A quadrotor of up to 3.4 kg lands in a trough in its outdoor dock, up to 40 mm off centre across it and 100 along it, where pushers then centre it. This part is one wall with the pad's top behind it and, turned half round, the other.

Datum: middle of the trough's floor, mm. The aircraft's feet are 98 apart over their outsides. Along the trough they stand, once centred, at x −114 to −92 and 14 to 44; for the turned part, that is 92 to 114 and −44 to −14. The pad's top is 72 up. The part lies on a surround, 68.8 up, with edges at x ±273, y 281; from x ±160 this rises to a rounded ridge 18 higher. Its cups, 9.4 wide, floors 60 up, with 4.3 holes from below, are at (±253,165) and (±253,258).

A 6 mm clamp pin passes the wall 11 up, at x 22 or −22 by side. At least 16 cm² of air passes between x 42 and 232, y 70 and 252. A raised landing mark, 92 × 33, is centred at (16,224.5). Sun and rain. 6,000 a year.

The wall has to turn a bad landing into a good position by weight alone. It starts 49.5 mm from the middle, which leaves the feet 0.5 mm a side, and leans out to 100 mm at the top. That catches 45 mm of error, and at 55° plastic feet slide.

I mould it in ASA, which keeps its colour and toughness in sunlight, with a 3 mm wall. It draws upward, with 1.5° on its outer edges.

Because one part serves both sides, it has a slot for the clamp pin at x 22 and another at −22. Four slots, 158 mm long and about 3.2 mm wide after draft, pass some 20 cm² of air. Four bosses reach 9 mm down into the surround's cups, where thread-forming screws hold them from below.

At the back a low gable follows the surround's ridge, and a hump rises to 135 mm. Its crest carries the landing mark, 1.2 mm proud, with a ring as its eye.

The air slots lie past the top of the wall, from 100 mm off the middle. A landing 40 mm off to the side sets a foot's outer edge at 89, so no foot meets them. In the wall, 84 and 93 mm off the middle and in a recess 0.8 mm deep, two slots would leave a strip 2.2 mm thick, 10.8 wide along the slope and 158 long. On the turned wall, a landing more than 36 mm off to the side would set a front foot on it, and at its mid-length if the aircraft is also 44 mm too far forward. On the other wall, a rear foot would meet it if the aircraft is more than 24 mm too far back. A quarter of the weight, 4.8 N square to the wall, would bend it by 1.5 mm at x 103 and by 4.7 at mid-length (ASA, 2200 MPa), and the foot could catch on the slot's lower edge.

Without the recess, a strip of the full 3 mm would still give 1.8 mm at mid-length, and stiffness alone is no cure: a foot 22 mm long drops its edge into any longer opening. So the wall has no openings but the clamp pin's slots, 11 mm long, which a foot bridges.

The model, in CadQuery:

```python
"""Pad guide, drawn for the +y side. Heights count from the ground: the trough's floor, the brief's datum, is at z = 403."""

import math
import cadquery as cq

DRAFT = 1
BAND_X = 276
BAND_Y = 284
PAD_Z = 475
GABLE_X = 160
GABLE_RISE = 19
TROUGH_Z, TROUGH_Y, KNEE_Y, GUIDE_WALL = 403, 49.5, 100, 3  # the floor centres the aircraft's feet to 0.5
CREST_X, CREST_Y, CREST_Z, HUMP_FOOT = 128, 200, 538, [(258, 128), (160, 252)]
GUIDE_SCREWS = [(s * 253, y) for s in (1, -1) for y in (165, 258)]
PAD_VENTS, PAD_VENT_X = (102, 110, 118, 126), (68, 226)  # past the landing feet, which reach y = 89
MARKER, MARKER_H, MARKER_EYE = (-30, 62, 208, 241), 1.2, (-12, 226, 20)
CUP_DEPTH = 9
CLAMP_X = -22


def slope(degrees):
    return math.tan(math.radians(degrees))


def drafted(x0, x1, y0, y1, r, z0, z1, draft=DRAFT):
    """A block with that rounded rectangle at z0, which narrows toward z1."""
    length, width, by = x1 - x0, y1 - y0, abs(z1 - z0) * slope(draft)
    foot = cq.Sketch().rect(length, width).vertices().fillet(r)
    tip = cq.Sketch().rect(length - 2 * by, width - 2 * by).vertices().fillet(r - by)
    return (
        cq.Workplane("XY", origin=((x0 + x1) / 2, (y0 + y1) / 2, z0))
        .placeSketch(foot, tip.moved(cq.Location(cq.Vector(0, 0, z1 - z0))))
        .loft(ruled=True)
    )


def peg(x, y, d, z0, z1, draft):
    """A round post of diameter d at z0, which narrows toward z1."""
    high = z1 - z0
    cone = cq.Solid.makeCone(d / 2, d / 2 - high * slope(draft), high, cq.Vector(x, y, z0), cq.Vector(0, 0, 1))
    return cq.Workplane(obj=cone)


TROUGH_LEAN = (KNEE_Y - TROUGH_Y) / (PAD_Z - TROUGH_Z)


def trough_y(z, behind=0):
    """The trough's wall at height z, or a plane so far behind it."""
    return TROUGH_Y + (z - TROUGH_Z) * TROUGH_LEAN + behind * math.hypot(1, TROUGH_LEAN)


def hump(wall=0):
    """What is left of a block under its facets (point, outward normal), each moved in by wall, with their edges rounded."""
    near, far = HUMP_FOOT
    facets = [
        (cq.Vector(0, KNEE_Y + 7, PAD_Z), cq.Vector(0, PAD_Z - CREST_Z, CREST_Y - KNEE_Y - 7)),
        (cq.Vector(0, 0, CREST_Z), cq.Vector(0, 0, 1)),
        (cq.Vector(0, far[1] + 14, PAD_Z), cq.Vector(0, CREST_Z - PAD_Z, far[1] - CREST_Y - 12)),
    ]
    for s in (1, -1):
        a = cq.Vector(s * near[0], near[1], PAD_Z)
        b = cq.Vector(s * far[0], far[1], PAD_Z)
        c = cq.Vector(s * CREST_X, CREST_Y + 8, CREST_Z)
        facets.append((a, (b - a).cross(c - a) * s))

    body = cq.Workplane("XY", origin=(0, 0, PAD_Z - wall - 3)).box(800, 400, 130, centered=(True, False, False))
    for at, out in facets:
        plane = cq.Plane(origin=at - out.normalized() * wall, normal=out)
        body = body.cut(cq.Workplane(plane).rect(2000, 2000).extrude(1000))
    return body.edges("not <Z").fillet(18 - wall)


def guide_body(wall=0):
    """The rear guide as a solid: deck, gable and hump, behind the trough's wall."""
    z = PAD_Z - wall
    deck = (
        cq.Workplane("YZ")
        .polyline([(trough_y(380, wall), 380), (320, 380), (320, z), (trough_y(z, wall), z)])
        .close()
        .extrude(320, both=True)
        .faces(">Z")
        .edges("<Y")
        .fillet(12 - wall)
    )
    gable = (
        cq.Workplane("XZ", origin=(0, 310, 0))
        .polyline([(1.1 * GABLE_X, z - 0.1 * GABLE_RISE), (0, z + GABLE_RISE), (-1.1 * GABLE_X, z - 0.1 * GABLE_RISE)])
        .close()
        .extrude(310 - CREST_Y)
        .edges(">Z")
        .fillet(120)
    )
    x0, x1, y0, y1 = MARKER
    plinth = drafted(
        x0 + wall, x1 - wall, y0 + wall, y1 - wall, 5 - wall, CREST_Z + MARKER_H - wall, CREST_Z - 40, -8
    )  # plinth of the landing marker
    return hump(wall).union(gable).union(plinth).union(deck)


under = PAD_Z - GUIDE_WALL
guide = (
    guide_body()
    .cut(guide_body(GUIDE_WALL))
    .intersect(drafted(-BAND_X + 0.5, BAND_X - 0.5, 0, BAND_Y - 0.5, 17, TROUGH_Z, 600, 1.5))
)

for y in PAD_VENTS:
    guide = guide.cut(drafted(*PAD_VENT_X, y - 1.75, y + 1.75, 1.5, 490, 440, 0.6))

for x in (CLAMP_X, -CLAMP_X):
    y = TROUGH_Y + 9
    guide = guide.cut(drafted(x - 5.5, x + 5.5, y - 6.5, y + 6.5, 2, 440, TROUGH_Z - 1))  # for the clamp's pin

x, y, d = MARKER_EYE
eye = peg(x, y, d, CREST_Z, CREST_Z + 2 * MARKER_H, 5).cut(peg(x, y, d - 4, CREST_Z, CREST_Z + 2 * MARKER_H, -5))
guide = guide.union(eye)

# moulded bosses, and the pilot holes of their thread-forming screws
screw, tip = 3.9, under - CUP_DEPTH
for x, y in GUIDE_SCREWS:
    guide = guide.union(peg(x, y, 2 * screw, tip, under + 1, -0.6))
    guide = guide.cut(peg(x, y, 0.8 * screw, tip, under - 0.3, 0.5))

result = guide
```
